This hub joins the upper lift propeller to the top of a drone's mast.

Datum: the propeller's seat, on the mast axis. The mast is a hardened steel shaft, 10 mm across, ending 5.5 mm above the seat and plain for 120 mm below it. A 4 mm hole crosses it 13 mm below the seat, square to the blades. The propeller has a 36 mm hub, 6 mm thick, with a 10 mm bore and four M4 screws on a 27 mm circle, at 45 degrees to the blades. A 2 mm plate lies on top of it.

It turns at up to 4,300 rpm with 2.2 N m, 2.4 at peak, and lifts about 64 N. The two-blade propeller shakes the joint twice a turn, so no play may develop. If the main fixing slackens, the propeller must still stay on. 60 a year, outdoors.

A keyed or pinned hub would work loose under torque that pulses twice a turn. This one grips by friction and keeps a fitted bolt in reserve.

The lower end is a 22 mm collar, slit right across for 13 mm. Two M3 screws, one on each side of the shaft, close it with about 4 kN. At a friction of 0.15 that holds 0.15 × 8,000 N × 5 mm = 6 N m, 2.5 times the peak.

Above the slit, a 4.02 mm hole is reamed through hub and shaft together for a ground 4 mm shoulder screw. Two flats, 16.2 mm apart, seat its head and nut. It carries the propeller if the clamp slips.

The top is a 36 mm flange, 7 mm thick, with four M4 threads. The shaft passes through it and centres the propeller. The hub is 31 mm long. It is turned from 7075 so that bore and seat run true, then drilled and slit.

The model, in CadQuery:

```python
"""Upper hub. Its z starts at the lower end, 31 below the propeller's seat, and the blades lie along x; UPPER_HUB_Z, CROSS_BOLT_Z and UPPER_PROP_Z are heights on the aircraft. Its slit collar clamps the shaft. The cross bolt's ground shank, in a hole that is reamed through both, holds it if the clamp should slacken."""

import cadquery as cq

M3_CLEAR = 3.4
M3_HEAD = 6
PIVOT_D = 4
PIVOT_L = 16
SLIT_W = 1
LIFT_HUB_D = 36
LIFT_PCD = 27
UPPER_PROP_Z = 979
SHAFT_D = 10
UPPER_HUB_Z, CROSS_BOLT_Z, CROSS_HOLE, HUB_FLATS, FLAT_W, HUB_FLANGE_T = 948, 966, PIVOT_D + 0.02, PIVOT_L + 0.2, 8, 7
GRIP_COLLAR, HUB_SLIT_L, HUB_PINCH_Z, HUB_PINCH_PITCH, HUB_PINCH_SEAT = (22, 9), 13, 5.5, 15, 4  # two M3 close the upper hub's collar with 4 kN, which carries the torque without play
SIDES = (1, -1)


def half_section(outside, bore):
    """The sketch of a turned piece, from its (diameter, z) corners outside and inside, both from the bottom up."""
    return cq.Workplane("XZ").polyline([(d / 2, z) for d, z in [*outside, *reversed(bore)]]).close()


SHAFT_BORE = SHAFT_D + 0.02
UPPER_HUB_L = UPPER_PROP_Z - UPPER_HUB_Z
NECK_D, NECK_L = 18, UPPER_HUB_L - HUB_FLANGE_T
UPPER_HUB = ([(NECK_D, 0), (GRIP_COLLAR[0], 2), GRIP_COLLAR, (NECK_D, GRIP_COLLAR[1] + 2), (NECK_D, NECK_L - 2), (GRIP_COLLAR[0], NECK_L), (LIFT_HUB_D - 1, NECK_L), (LIFT_HUB_D, NECK_L + 0.5),
              (LIFT_HUB_D, UPPER_HUB_L - 0.5), (LIFT_HUB_D - 1, UPPER_HUB_L)], [(SHAFT_BORE + 0.6, 0), (SHAFT_BORE, 0.3), (SHAFT_BORE, UPPER_HUB_L)])
HUB_PINCHES = [(s * HUB_PINCH_PITCH / 2, HUB_PINCH_Z) for s in SIDES]

z = CROSS_BOLT_Z - UPPER_HUB_Z
hub = half_section(*UPPER_HUB).revolve(360, (0, 0), (0, 1))

bolt_holes = cq.Workplane("XY", origin=(0, 0, NECK_L)).polarArray(LIFT_PCD / 2, 45, 360, 4).circle(4 / 2).extrude(HUB_FLANGE_T)
flats = (
    cq.Workplane("XY", origin=(0, 0, z - FLAT_W / 2))
    .rarray(1, HUB_FLATS + NECK_D, 1, 2)
    .rect(2 * NECK_D, NECK_D)
    .extrude(FLAT_W)
)
cross_hole = cq.Workplane("XZ", origin=(0, 0, z)).circle(CROSS_HOLE / 2).extrude(NECK_D, both=True)
slit = cq.Workplane("XY").rect(SLIT_W, 2 * NECK_D).extrude(HUB_SLIT_L)
hub = hub.cut(bolt_holes).cut(flats).cut(cross_hole).cut(slit)

pinches = cq.Workplane("YZ", origin=(HUB_PINCH_SEAT, 0, 0)).pushPoints(HUB_PINCHES)
hub = (
    hub.cut(pinches.circle(M3_HEAD / 2).extrude(NECK_D, combine=False))
    .cut(pinches.circle(M3_CLEAR / 2).extrude(-HUB_PINCH_SEAT, combine=False))
    .cut(pinches.circle(3 / 2).extrude(-NECK_D, combine=False))
)

result = hub
```
